Cools the mains-side semiconductors of a 300 W supply and is earthed. Heights are above the circuit board, depths behind the mounting face, lengths from the rear end.

- Five insulated packages and a thermistor lug, held by M3 × 8 screws 17 mm up, at 3 (lug), 12, 23.5, 34.5, 46 and 63 mm. Tabs are 0.5 to 3.5 mm thick. Losses total 17.8 W.
- Packages: undersides 4.4 mm up (the bridge rectifier's 2.3), tops up to 20.7 mm.
- Their leads stand 2.8 mm in front of the face, at up to 390 V; keep 4 mm from them.
- M3 × 6 screws come up through the 1.6 mm board, 8.2 mm deep, at 9 and 65 mm.
- Room: 75 mm long, 33.6 high, 12 deep, and 7 in front above the packages.
- A case screw's tip reaches in to 10.5 mm depth, 17 mm up, at 66 mm.
- Air flows lengthwise, 2.5 l/s in the whole case.
- 20,000 a year. A shorter sink for two more packages should share its tooling.

Lengthwise air and a sister sink of another length both point to one extruded section, sawn to size. It is aluminium 6063-T6, here 74 mm long, then drilled and tapped in a jig.

The web is 4.5 mm thick, nine turns of M3 thread for the package screws. Six fins, 7 mm deep and 1.3 mm thick, stand behind it at a pitch of 3.6 mm; the gaps of 2.3 mm are about a third of their depth, which the extrusion die can bear. Where a seventh would come, 17 mm up, it is left out: the package screws come through there, and the case screw's tip needs the space. Three more fins reach 6 mm forward over the packages and use the room above them.

With a straight face the leads would be little more than 2 mm from earthed metal. The lowest 6.5 mm therefore steps back by 2.5 mm, which gives over 4 mm, measured along a package's underside and up its back to the step's edge.

The 4.5 mm foot takes the board screws, which enter it by 4.4 mm.

The model, in CadQuery:

```python
"""Primary heat sink, placed as in the case: z = 0 is the circuit board's top, the mounting face is y = 27 and the rear end is x = 46.

COVER_SCREW_Z, MAIN_Z and TOP are heights above the case's floor.
"""

import math

import cadquery as cq

COVER_SCREW_Z = 23.6
M3 = 3
PCB, PITCH = 1.6, 2.54
MAIN_Z = 5
TOP = MAIN_Z + PCB
SINK_Y, SINK_H, SINK_WEB, SINK_FOOT, FIN, FIN_PITCH, FIN_L = 27, 32, 4.5, 4.5, 1.3, 3.6, 7
OVERHANG, SINK_STEP = 6, (2.5, 6.5)  # of the fins over the semiconductors; the step behind their leads gives 4.4 of creepage to earth
SINK_HOLE_Y, DEVICE_Z = 35.2, COVER_SCREW_Z - TOP
PRIMARY_SINK = (46, 120)
SINK_INSET = 9
SENSOR_X = 49  # the thermistor's lug on the primary sink
LEAD_OFF = 2.8
ROW = SINK_Y - LEAD_OFF
CARD_X = 90
CARD_Y = -4.5
HEADER_PINS = 10
HEADER_PITCH = 2
HEADER_REACH = 3.5
TO220 = [(-PITCH, 0), (0, -3.5), (PITCH, 0)]  # the middle lead is formed forward for creepage
LEADED = {  # lead, the leads about the part's origin, the places of its copies
    "Bridge": (1.1, [(2 * PITCH * (k - 1.5), 0) for k in range(4)], [(109, ROW)]),
    "MOSFET": (0.9, TO220, [(92, ROW), (69.5, ROW), (58, ROW)]),
    "Boost diode": (0.9, TO220[::2], [(80.5, ROW)]),
    "Rectifier": (0.9, TO220, [(40, ROW), (24, ROW)]),
    "Fuse": (0.8, [(0, -3.5), (0, 3.5)], [(113, -21)]),
    "Line choke": (0.8, [(6.5, -4.5), (6.5, 4.5), (-6.5, -4.5), (-6.5, 4.5)], [(117, 0)]),
    "PFC choke": (0.9, [(5, -5.5), (0, 5.5)], [(85.5, 10.5)]),
    "Output choke": (1.8, [(6, 5), (2, 5), (-2, -5), (-6, -5)], [(18, 11)]),
    "Main transformer": (1.1, [(14, 2.5), (14, 12.5), *[(-14, 10 - 4 * k) for k in range(6)]], [(49, 0)]),
    "Standby transformer": (0.7, [*[(6.5, 7.5 - 5 * k) for k in range(4)], (-6.5, 5), (-6.5, -5)], [(49.5, -28)]),
    "Gate transformer": (0.6, [(-2.5, -3.5), (2.5, -3.5), (-2.5, 3.5), (2.5, 3.5)], [(72, -4)]),
    "Bulk capacitor": (1.6, [(-5, 0), (5, 0)], [(88, -24)]),
    "Card header": (0.5, [(HEADER_PITCH * (k - (HEADER_PINS - 1) / 2), 0) for k in range(HEADER_PINS)], [(CARD_X, CARD_Y + HEADER_REACH)]),
}


def sink_section():
    """Corners (y, z) of the extrusion: a web on a foot, fins behind it, and three that overhang the semiconductors."""
    back, (deep, high) = SINK_Y + SINK_WEB, SINK_STEP
    tops = [SINK_H - k * FIN_PITCH for k in range(7)]
    corners = [(SINK_Y, high, 0.5), (SINK_Y + deep, high, 0.5), (SINK_Y + deep, 0, 0.5), (back + FIN_L, 0, 0.5), (back + FIN_L, SINK_FOOT, 0.5), (back, SINK_FOOT, 0.8)]
    for z in reversed(tops):
        if abs(z - DEVICE_Z) > FIN:  # one fin is left out for the screws' tips
            corners += [(back, z - FIN, 0.8), (back + FIN_L, z - FIN, 0.5), (back + FIN_L, z, 0.5), (back, z, 0.8)]
    corners.pop()
    for z in tops[:3]:
        corners += [(SINK_Y, z, 0.8)] * (z < SINK_H) + [(SINK_Y - OVERHANG, z, 0.5), (SINK_Y - OVERHANG, z - FIN, 0.5), (SINK_Y, z - FIN, 0.8)]
    return corners


def at_corners(edge, corners, radius):
    """Whether an edge along x stands on a corner (y, z) of this radius."""
    c = edge.Center()
    return any(r == radius and math.hypot(c.y - y, c.z - z) < 0.01 for y, z, r in corners)


def devices(span):
    """x of each semiconductor and sensor on the sink that spans these x."""
    places = [x for name in ("Bridge", "MOSFET", "Boost diode", "Rectifier") for x, _ in LEADED[name][2]]
    return [x for x in (*places, SENSOR_X) if span[0] < x < span[1]]


def feet(span):
    return [(span[0] + SINK_INSET, SINK_HOLE_Y), (span[1] - SINK_INSET, SINK_HOLE_Y)]


span = PRIMARY_SINK
corners = sink_section()

sink = (
    cq.Workplane("YZ", origin=(span[0], 0, 0))
    .polyline([(y, z) for y, z, _ in corners])
    .close()
    .extrude(span[1] - span[0])
)
sink = sink.edges("|X").filter(lambda e: at_corners(e, corners, 0.8)).fillet(0.8)
sink = sink.edges("|X").filter(lambda e: at_corners(e, corners, 0.5)).fillet(0.5)

device_holes = (
    cq.Workplane("XZ", origin=(0, SINK_Y, 0))
    .pushPoints([(x, DEVICE_Z) for x in devices(span)])
    .circle(M3 / 2)
    .extrude(-(SINK_WEB + 0.1))
)
foot_holes = cq.Workplane("XY").pushPoints(feet(span)).circle(M3 / 2).extrude(SINK_FOOT + 0.1)

result = sink.cut(device_holes).cut(foot_holes)
```
